The rear of a welding robot's iron base is an open box. This part closes it and carries the connections from cabinet and welding source. Positions are (y, z): y from the box's middle, z from the robot's sole.

- Box end: y ±128, z 8 to 140; opening y ±104, z 24 to 124. M5 threads at y ±38 and ±112, z 17 and 131, with a rubber gasket between.
- Arm socket at (48, 48): cut-out 82 × 35, M4 screws on 103 × 32. Turntable socket at (−58, 48): 60 × 35, screws on 83 × 32. Both go on from outside, and must come off with this part in place.
- M24 welding socket at (−78, 100), M12 gas coupling at (−42, 100), M6 earth screw at (−20, 100).
- A 90 × 40 battery board at (48, 99) comes out on its own lid, 118 × 52, with M4 screws at ±53.5 and ±15 from its middle.
- Plugs are pushed in by hand. IP54. 400 a year.

Everything here is a hole in a flat sheet, so the plate is laser-cut from S235 and powder coated. It measures 252 × 128 mm, which keeps its edge 2 mm inside the casting's.

The thickness comes from the threads. With the plate in place nobody can hold a nut behind the sockets or the battery lid, so their M4 screws go into the plate itself, and 4 mm gives almost six turns. These holes are drilled and tapped in a jig after cutting. For coating, the twelve threads are plugged, and a 14 mm circle round the earth hole is masked on both faces: powder insulates, and the earth screw and its lug need bare steel.

The battery window is 94 × 42 mm: the board passes with 2 mm at each end and 1 mm above and below, and the lid still covers the edge all round. A bridge 12.5 mm high remains between that window and the arm socket's. The eight M5 holes are 5.5 mm, and the two round connectors get 0.4 mm of play.

The part in build123d (millimetres):

```python
"""Connector plate, drawn lying flat: x is the brief's y, y is its z, and the outside lies on z = 0."""

import math
from typing import NamedTuple
from build123d import *

def polar(radius, angle, centre=(0, 0)):
    return (centre[0] + radius * math.cos(math.radians(angle)), centre[1] + radius * math.sin(math.radians(angle)))


def grid(us, vs):
    return [(u, v) for u in us for v in vs]


def about(centre, spots, turn=0):
    """Places moved to a centre and turned about it."""
    return [(*polar(math.hypot(u, v), math.degrees(math.atan2(v, u)) + turn, centre), *radius) for u, v, *radius in spots]


LEAD_IN = 0.5
PITCH = {3: 0.5, 4: 0.7, 5: 0.8, 6: 1, 8: 1.25, 10: 1.5, 20: 2.5, 32: 1.5}
TAP_DRILL = {3: 2.5, 4: 3.3, 5: 4.2, 6: 5, 8: 6.8, 10: 8.5, 20: 17.5, 32: 30.5}
CLEAR = {3: 3.4, 4: 4.5, 5: 5.5, 6: 6.6, 8: 9, 10: 11}
DRILL_POINT = 140
BOX_HALF = 128
BOX_LOW = 8
BOX_HIGH = 140
BOX_MID = (BOX_LOW + BOX_HIGH) / 2
PANEL_THICK = 4
PLATE_SPOTS = grid((-112, -38, 38, 112), (BOX_MID - 57, BOX_MID + 57))
ARM_SOCKET_AT, TABLE_SOCKET_AT, WELD_AT, GAS_AT, EARTH_AT, BOARD_AT = (48, 48), (-58, 48), (-78, 100), (-42, 100), (-20, 100), (48, 99)
ARM_SOCKET, TABLE_SOCKET = (82, 35, 103, 32), (60, 35, 83, 32)  # size 16B and 10B bulkhead housings: cut-out and screw pitches
WELD_HOLE, GAS_HOLE = 24, 12
HATCH_WINDOW = (94, 42)
HATCH_SPOTS = grid((-53.5, 53.5), (-15, 15))


def point(axis, at, u=0, v=0):
    """A place given by its coordinate on an axis and the other two in their order."""
    return {"X": (at, u, v), "Y": (u, at, v), "Z": (u, v, at)}[axis[-1]]


def way(side):
    return Vector(point(side, -1 if side[0] == "-" else 1))


def level(axis, at):
    return {"X": Plane.YZ.offset(at), "Y": Plane.XZ.offset(-at), "Z": Plane.XY.offset(at)}[axis[-1]]


def facing(side, at, u=0, v=0):
    """The place of a piece whose z points to that side."""
    return Plane(point(side, at, u, v), x_dir=point(side, 0, 1, 0), z_dir=way(side)).location


def outline(corners):
    """A sketch through corners (u, v), or (u, v, radius) where they are round."""
    with BuildSketch(mode=Mode.PRIVATE) as sketch:
        Polygon(*[c[:2] for c in corners], align=None)
        for u, v, radius in (c for c in corners if len(c) > 2 and c[2]):
            fillet(sketch.vertices().sort_by_distance((u, v, 0))[0], radius)
    return sketch.sketch


def oblong(u0, u1, v0, v1, radius=0):
    return outline([(u0, v0, radius), (u1, v0, radius), (u1, v1, radius), (u0, v1, radius)])


def circles(d, spots=((0, 0),)):
    with BuildSketch(mode=Mode.PRIVATE) as sketch:
        with Locations(*spots):
            Circle(d / 2)
    return sketch.sketch


def belt_line(a, ra, b, rb):
    """The sketch that a band round two circles encloses."""
    heading = math.degrees(math.atan2(b[1] - a[1], b[0] - a[0]))
    wrap = math.degrees(math.acos((ra - rb) / math.dist(a, b)))
    with BuildSketch(mode=Mode.PRIVATE) as sketch:
        with BuildLine():
            ThreePointArc(*[polar(ra, heading + turn, a) for turn in (wrap, 180, -wrap)])
            ThreePointArc(*[polar(rb, heading + turn, b) for turn in (-wrap, 0, wrap)])
            for turn in (wrap, -wrap):
                Line(polar(ra, heading + turn, a), polar(rb, heading + turn, b))
        make_face()
    return sketch.sketch


def bow(spots, width):
    """A curved slot through three places."""
    with BuildSketch(mode=Mode.PRIVATE) as sketch:
        SlotArc(Edge.make_three_point_arc(*spots), width)
    return sketch.sketch


def pad(axis, start, end, sketch, mode=Mode.ADD):
    """Extrudes a sketch between two coordinates of an axis."""
    return extrude(sketch.moved(level(axis, start).location), abs(end - start), dir=point(axis, math.copysign(1, end - start)), mode=mode)


def turned(axis, profile, centre=(0, 0), mode=Mode.ADD):
    """Revolves a profile of (radius, coordinate) corners about a line along an axis."""
    out, along = Vector(point(axis, 0, 1, 0)), way(axis[-1])
    half = Plane(point(axis, 0, *centre), x_dir=out, z_dir=out.cross(along))
    return revolve(outline(profile).moved(half.location), Axis(half.origin, along), mode=mode)


class Cut(NamedTuple):
    """A machined feature, cut from one side between two coordinates.

    face: a flat of diameter d, or over d = (u0, u1, v0, v1); spigot: a flat out to `was`, round a pilot of diameter d;
    bore and seat (a fit): a round pocket, cored to `was`; drill, ream, tap (d: the thread), sink (a counterbore), cone (a countersink);
    notch and lane (a face mill's): d wide, from one spot to the other; bow: d wide, on an arc through three spots. `clear` is the opening that is already in a floor."""
    name: str
    kind: str
    side: str
    top: float
    floor: float
    d: object
    spots: object = ((0, 0),)
    was: float = 0
    clear: float = 0

    @property
    def depth(self):
        return abs(self.top - self.floor)


def drilled(d, depth):
    """The lower end of a drilled hole's profile."""
    return [(d / 2, -depth), (0, -depth - d / 2 / math.tan(math.radians(DRILL_POINT / 2)))]


def cut_profile(cut):
    r, depth = cut.d / 2, cut.depth
    mouth = [(0, 0), (r + LEAD_IN, 0), (r, -LEAD_IN)]
    if cut.kind == "spigot":
        return [(r - LEAD_IN, 0), (cut.was / 2, 0), (cut.was / 2, -depth), (r, -depth), (r, -LEAD_IN)]
    if cut.kind == "seat":
        return [*mouth, (r, -depth), (0, -depth)]
    if cut.kind == "ream":
        return [*mouth, (r, -depth), (r - 0.1, -depth), *drilled(cut.d - 0.2, depth + 2)]
    if cut.kind == "tap":
        return [(0, 0), (r, 0), (r, -depth), (TAP_DRILL[cut.d] / 2, -depth), *drilled(TAP_DRILL[cut.d], depth + 2 * PITCH[cut.d])]
    if cut.kind == "drill":
        return [(0, 0), (r, 0), *drilled(cut.d, depth)]
    if cut.kind == "cone":
        return [(0, 0), (r, 0), (0, -r)]
    return [(0, 0), (r, 0), (r, -depth), (0, -depth)]


def machine(cuts, place=Location()):
    """Takes the machined features off the part that is being built; `place` is the frame that they count from."""
    tools = []
    for cut in cuts:
        if isinstance(cut.d, tuple):
            tools.append(pad(cut.side, cut.top, cut.floor, oblong(*cut.d), Mode.PRIVATE))
        elif cut.kind in ("notch", "lane"):
            tools.append(pad(cut.side, cut.top, cut.floor, belt_line(cut.spots[0], cut.d / 2, cut.spots[1], cut.d / 2), Mode.PRIVATE))
        elif cut.kind == "bow":
            tools.append(pad(cut.side, cut.top, cut.floor, bow(cut.spots, cut.d), Mode.PRIVATE))
        else:
            tool = turned("Z", cut_profile(cut), mode=Mode.PRIVATE)
            tools += [tool.moved(facing(cut.side, cut.top, *spot)) for spot in cut.spots]
    add([tool.moved(place) for tool in tools], mode=Mode.SUBTRACT)


def pierced(shape, *openings):
    with BuildSketch(mode=Mode.PRIVATE) as blank:
        add(shape)
        add(list(openings), mode=Mode.SUBTRACT)
    return blank.sketch


def through_taps(name, thickness, size, spots):
    return Cut(name, "tap", "+Z", thickness, -2 * PITCH[size], size, spots)


def socket_spots(socket, centre=(0, 0)):
    return about(centre, grid((-socket[2] / 2, socket[2] / 2), (-socket[3] / 2, socket[3] / 2)))


SOCKETS = [(ARM_SOCKET, ARM_SOCKET_AT), (TABLE_SOCKET, TABLE_SOCKET_AT)]
SOCKET_SPOTS = [spot for socket, at in SOCKETS for spot in socket_spots(socket, at)]
CONNECTOR_PLATE_CUTS = [through_taps("socket and hatch screws", PANEL_THICK, 4, SOCKET_SPOTS + about(BOARD_AT, HATCH_SPOTS))]


def centred(size, radius=0, centre=(0, 0)):
    return oblong(centre[0] - size[0] / 2, centre[0] + size[0] / 2, centre[1] - size[1] / 2, centre[1] + size[1] / 2, radius)


def plate_rim():
    return oblong(-BOX_HALF + 2, BOX_HALF - 2, BOX_LOW + 2, BOX_HIGH - 2, 14)


def connector_blank():
    windows = [centred(size, 2, centre) for size, centre in [*SOCKETS, (HATCH_WINDOW, BOARD_AT)]]
    return pierced(plate_rim(), *windows, circles(CLEAR[5], PLATE_SPOTS), circles(WELD_HOLE + 0.4, [WELD_AT]), circles(GAS_HOLE + 0.4, [GAS_AT]), circles(CLEAR[6], [EARTH_AT]))


blank = connector_blank()
thickness = PANEL_THICK
cuts = CONNECTOR_PLATE_CUTS

with BuildPart() as piece:
    extrude(blank, thickness)
    if cuts:
        machine(cuts)

result = piece.part
```
